We need 1,500 rings a year to close the adjusting mechanism of a microscope objective: each backs up a wave washer and carries a fixed outer sleeve. The ring screws onto an M24 x 0.5 male thread that starts 1 mm forward of a 24.9 mm shoulder, the datum, and continues forward through it; the washer, 25.2 mm inside and 28.4 mm outside, pushes forward at the datum with 13 N, while the sleeve has a 29 mm recess up to 1 mm, a step that seats there, then a 26.4 mm bore with an M2 set screw at 4 mm whose tip reaches 12.7 mm from the axis. The sleeve must lock at any angle and may pass on 0.3 N·m either way when a user grips it, the next part forward starts at 14.5 mm, and traces of culture medium and 70% ethanol can seep in.

Two parts bear on this ring from opposite sides, so it has a flange: the washer pushes on its rear face and the sleeve seats on its front face, 1 mm further on. At 28.8 mm across, the flange covers the 28.4 mm washer and clears the sleeve's recess by 0.1 mm a side.

I turn it from C360 brass, which cuts a clean 0.5 mm pitch thread and does not rust if liquid seeps in. The body is 26.36 mm across, a close fit in the sleeve, and the whole ring is 6.5 mm long, which gives 5.5 mm of thread engagement. Unscrewing by the sleeve tries to loosen the ring, so the thread is locked with adhesive. It sees 300/12 = 25 N over π × 24 × 5.5 = 415 mm², or 0.06 MPa.

The set screw enters a groove 2.4 mm wide and 25.4 mm across its floor. It runs all round because the thread may stop at any angle. Under it, 0.7 mm of wall remains outside the thread.

Two 1.5 mm slots in the front face take a tubular spanner that passes over the male thread.

CAD program (FreeCAD, mm):

```python
"""Closing ring."""

import FreeCAD as App
import Part
from FreeCAD import Vector

RUN = 0.04
EDGE = 0.2
SPANNER_W, SPANNER_DEEP = 1.5, 0.8
NOSE_THREAD = 24
CLOSING_Z = 29.5
CLOSING_D, CLOSING_L, CLOSING_FLANGE = 28.8, 6.5, 1
KNURL_D = 34
NAME_BORE = 26.4
NAME_SCREW = 2
NAME_SCREW_Z = 33.5
TIP_R = 12.7
TIP_PLAY = 0.4


def section(outline):
    """Half section of a turned piece. The outline is (diameter, z)."""
    points = [Vector(d / 2, 0, z) for d, z in outline]
    return Part.Face(Part.makePolygon(points + points[:1]))


GROOVE_Z, GROOVE_W = NAME_SCREW_Z - CLOSING_Z, NAME_SCREW + TIP_PLAY
CLOSING_OUT = [
    (CLOSING_D, 0),
    (CLOSING_D, CLOSING_FLANGE),
    (NAME_BORE - RUN, CLOSING_FLANGE),
    # all round, since the thread may end at any angle
    (NAME_BORE - RUN, GROOVE_Z - GROOVE_W / 2),
    (2 * TIP_R, GROOVE_Z - GROOVE_W / 2),
    (2 * TIP_R, GROOVE_Z + GROOVE_W / 2),
    (NAME_BORE - RUN, GROOVE_Z + GROOVE_W / 2),
    (NAME_BORE - RUN, CLOSING_L - EDGE),
    (NAME_BORE - RUN - 2 * EDGE, CLOSING_L),
]
CLOSING_IN = [(NOSE_THREAD, 0), (NOSE_THREAD, CLOSING_L)]

ring = section(CLOSING_OUT + CLOSING_IN[::-1]).revolve(Vector(0, 0, 0), Vector(0, 0, 1), 360)
slot = Part.makeBox(KNURL_D, SPANNER_W, SPANNER_DEEP, Vector(-KNURL_D / 2, -SPANNER_W / 2, CLOSING_L - SPANNER_DEEP))

result = ring.cut(slot)
Part.show(result)
```
